- One of two plates that hold a robot's stand to a concrete floor.
- Datum: the plate's centre, x along the plate, y outward from the stand. The stand's middle is at y = −207.
- Two legs of 140 mm square tube stand on it, centred at (±175, −32).
- A flat tie between the legs lies directly on the top face, so nothing may stand proud there.
- Six M20 floor anchors come up at (±325, ±90) and (±155, 95). Each may be 8 mm out of place, and gets a thick washer.
- In a crash of the arm, one leg pulls up with as much as 70 kN.
- The stand's feet must stay within 850 mm square.
- Floor with scale and coolant; 800 a year.

The plate has to spread a leg's pull to anchors that stand beside it. I cut it by plasma from 25 mm S235, which welds readily to the legs and needs no tooling.

The end anchors lie 325 − 245 = 80 mm beyond a leg's face. If the two of them took the whole 70 kN, the plate would bend there with 5.6 kN m. Its section of 284 × 25 then sees 5.6 × 10⁶ / 29,600 = 189 MPa, below the 225 MPa yield at this thickness, and the middle anchor relieves it further.

The holes are Ø38, which gives an M20 anchor 9 mm each way. At 750 × 284 mm the plate keeps at least 28 mm of steel outside every hole. The corners are cut off by 30 mm, where they would add only weight and a place to trip. It is painted together with the welded stand.

The model, in CadQuery:

```python
"""Foot plate."""

import cadquery as cq

FOOT_L = 750
FOOT_W = 284
FOOT_T = 25
FOOT_CORNER = 30
ANCHORS = [(325, 90), (-325, 90), (-325, -90), (325, -90), (155, 95), (-155, 95)]  # the last two lie outside the legs
ANCHOR_D = 38

result = (
    cq.Workplane("XY")
    .box(FOOT_L, FOOT_W, FOOT_T, centered=(True, True, False))
    .edges("|Z")
    .chamfer(FOOT_CORNER)
    .edges("|Z")
    .fillet(4)
    .faces(">Z")
    .workplane(origin=(0, 0, 0))
    .pushPoints(ANCHORS)
    .hole(ANCHOR_D)
)
```
